Inside a hydrazine tank a rubber diaphragm keeps the pressure gas from the fuel. Its edge is a flat bead, clamped between a seat and a screwed ring. A spacer between the two sets how hard the bead is squeezed.

- Bead: 356 mm outside diameter, 3 mm thick. It seals well when squeezed by about a quarter, and needs room to spread outward.
- Clamping ring: 380 mm outside diameter.
- Screws: 24 of M4, evenly spaced on a 184 mm radius, passing through the spacer into the seat.
- The squeeze must not depend on how tightly the screws are drawn.
- Hydrazine at 22 bar for the whole mission; the tank is welded shut, so nothing can be adjusted later.
- One a year.

The thickness is the whole purpose of this part. At 2.28 mm it squeezes the 3 mm bead by 24%, and it does so metal to metal: once the ring is down on it, tighter screws change nothing.

It is titanium grade 2, which hydrazine doesn't attack, cut by laser from sheet. The sheet's own thickness is the working size, so neither face needs machining.

The ring is 380 mm outside, level with the clamping ring, and 360 mm inside. That leaves 2 mm round the bead. Rubber keeps its volume, so a bead squeezed by a quarter must widen, and without this room it would press on the spacer and lift the ring.

The 24 holes are 4.5 mm, for M4 screws 48 mm apart. They leave 1.75 mm of metal on the inner side, which is enough because the spacer only carries pressure between two flat faces.

The part in FreeCAD (millimetres):

```python
"""Diaphragm shim."""

import math
import FreeCAD as App
import Part
from FreeCAD import Vector

BEAD_D = 356
SHIM_T = 2.28
CLAMP_D = 380
CLAMP_SCREW_R = 184
CLEAR = {3: 3.4, 4: 4.5, 5: 5.5, 6: 6.6, 8: 9}


def polar(radius, degrees):
    return radius * math.cos(math.radians(degrees)), radius * math.sin(math.radians(degrees))


def make_flat_ring(d, bore, thickness, hole=0, holes=()):
    ring = Part.makeCylinder(d / 2, thickness)
    cutters = [Part.makeCylinder(bore / 2, thickness)]
    for x, y in holes:
        cutters.append(Part.makeCylinder(hole / 2, thickness, Vector(x, y, 0)))
    return ring.cut(cutters)


CLAMP_SCREWS = tuple(polar(CLAMP_SCREW_R, a) for a in range(0, 360, 15))

result = make_flat_ring(CLAMP_D, BEAD_D + 4, SHIM_T, CLEAR[4], CLAMP_SCREWS)
Part.show(result)
```
